Each of a drone's two tail panels slides on to a rod at the tail's root. This part keeps the panel from sliding off, and crews undo it in the field.

- Datum: the joint between root and panel, which has a 0.3 mm gap. The panel slides off square to it.
- One M3 thread lies in the root, 10 mm inboard of the joint. Another lies in the panel, 11 mm outboard. Their Ø8 bosses end in one plane.
- Threads are 4 mm deep in holes 6 mm deep.
- The rod takes all bending. What is left is the panel's pull, 0.15 kg at 5 g, or 7 N.
- It sits outside, under the tail, in the airflow and rain.
- 100 a year.

Seven newtons across a joint asks for very little metal, so handling and drag set the size. A flat strap with two holes 21 mm apart bridges the joint. It is laser-cut from 5052 sheet, then tumbled to take off sharp edges. Bare 5052 stands the rain.

It is 12 mm wide with round ends, which covers the Ø8 bosses and leaves 4.3 mm beside each hole. At 1.5 mm thick it stands little into the air, and a 6 mm screw still fills the 4 mm thread without reaching the bottom of its hole.

Beside a hole the section is 8.6 x 1.5, so the stress is about 0.5 MPa. Holes of Ø3.4 on M3 screws allow for the joint's small gap. To take a panel off, a crew needs to remove only the outer screw.

CAD program (OpenSCAD, mm):

```openscad
// Tail strap. The origin is midway between the holes, 0.5 mm outboard of the joint; y runs along the span, and z = 0 is the outer face.
// LATCH_SCREWS counts from the tail's middle, with the joint at 32.

$fn = 96;

CLEAR_3 = 3.4;  // clearance hole for M3
LATCH_SCREWS = [22, 43];
LATCH_W = 12;
LATCH_T = 1.5;

pitch = LATCH_SCREWS[1] - LATCH_SCREWS[0];

module at_screws() {
    for (y = [-pitch / 2, pitch / 2])
        translate([0, y]) children();
}

linear_extrude(height = LATCH_T)
    difference() {
        hull() at_screws() circle(d = LATCH_W);
        at_screws() circle(d = CLEAR_3);
    }
```
